A light spiral spring keeps a gauge's gear teeth pressed on one flank. Heights run from the upper face of the wheel that it turns with.

- Inner end: fixed round the wheel's hub, 3.6 mm in diameter, which reaches up to 1.9 mm.
- Outer end: fixed to a 2.5 mm stud whose axis is 11.0 mm from the wheel's. The stud's head fills the height below 0.8 mm.
- A plate lies at 2.2 mm.
- The coils must stay within 9 mm of the wheel's axis.
- It is wound half a turn at assembly, and the gauge winds it up to 90° more.
- Torque must stay between 0.1 and 0.25 N mm over that range.
- The coils may not touch each other, since rubbing would show on the dial.
- 3,000 are needed each year.

So small a torque over three quarters of a turn needs a long, thin strip. I bend 0.1 x 0.6 mm phosphor bronze, which springs well and can be soldered.

There are nine half turns, with radii from 1.88 to 6.68 mm in steps of 0.6 mm. The first lies round the hub for soldering. The other eight and a 7.5 mm straight tail make 123 mm of working length. Half a turn then gives 110,000 x 0.00005 x π / 123 = 0.14 N mm, and 90° more gives 0.21 N mm. The strip sees about 210 MPa.

As made, the coils stand 1.1 mm apart. The tail ends in a 300° eye, 2.56 mm inside. It slips over the stud with a thin gap for adhesive.

With the tail left straight, the coils touch near full winding. The tail then bends by 4.71 x 7.5 / 123 = 0.29 rad, which pushes the coils about 6.68 x 0.29 = 1.9 mm off the wheel's axis; the hub holds the inner end back, so the outer two turns meet on the side away from the stud. So the fitter bends the tail by 15°, or 0.26 rad, at its foot, away from the coils, once the eye's adhesive has set. The spring is made with a straight tail, as the program draws it: if it were bent before bonding, the eye would be fixed with the coils true at rest, and winding would still push them off.

Set afterwards, the bend brings the coils nearly true at the middle of the gauge's range. The tail's own bending runs from 0.19 to 0.29 rad over that range, so the coils stay within about 6.68 x (0.26 - 0.19) = 0.5 mm of true, a quarter of the shift that makes them meet. The half turn is wound from the new rest position, so the torque stays as above. The fitter first winds the wheel through 270° once, and corrects the bend if any coils come close.

CAD program (CadQuery, mm):

```python
"""Hairspring, round the wheel's axis. z = 0 is its lower edge, 0.9 mm above the wheel's upper face."""

import math

import cadquery as cq

PLAY = 0.03
WHEEL_HUB_D = 3.6
HAIR_T = 0.1
HAIR_H = 0.6
HAIR_STEP = 0.6
HAIR_HALVES = 8
HAIR_TAIL = 7.5  # straight, as made; bent 15 degrees at its foot, away from the coils, once the eye is bonded
STUD_D = 2.5
HAIR_R, HOOK_R = (WHEEL_HUB_D + HAIR_T) / 2 + PLAY, (STUD_D + HAIR_T) / 2 + PLAY
HAIR_RADII, HOOK_ANGLE = [HAIR_R + k * HAIR_STEP for k in range(HAIR_HALVES + 1)], 300

# Half turns: the even ones run below the x axis, the odd ones above it
# and one step off centre. Each is (centre x, side, radius).
turns = [(HAIR_STEP * (k % 2), 1 if k % 2 else -1, r) for k, r in enumerate(HAIR_RADII)]
tail_x = -HAIR_RADII[-1]


def hook_point(radius, angle):
    """Point on the hook, around the stud."""
    a = math.radians(angle)
    return (tail_x - HOOK_R + radius * math.cos(a), HAIR_TAIL + radius * math.sin(a))


# Outer side of the coil, which becomes the inner side of the hook
spring = cq.Workplane("XY").moveTo(HAIR_R + HAIR_T / 2, 0)
for x, side, r in turns:
    outer = side * (r + HAIR_T / 2)
    spring = spring.threePointArc((x, outer), (x + outer, 0))
r_in, r_out = HOOK_R - HAIR_T / 2, HOOK_R + HAIR_T / 2
spring = (
    spring.lineTo(*hook_point(r_in, 0))
    .threePointArc(hook_point(r_in, HOOK_ANGLE / 2), hook_point(r_in, HOOK_ANGLE))
    .lineTo(*hook_point(r_out, HOOK_ANGLE))
    .threePointArc(hook_point(r_out, HOOK_ANGLE / 2), hook_point(r_out, 0))
    .lineTo(tail_x + HAIR_T / 2, 0)
)
# Inner side of the coil, back to the hub
for x, side, r in reversed(turns):
    inner = side * (r - HAIR_T / 2)
    spring = spring.threePointArc((x, inner), (x - inner, 0))

result = spring.close().extrude(HAIR_H)
```
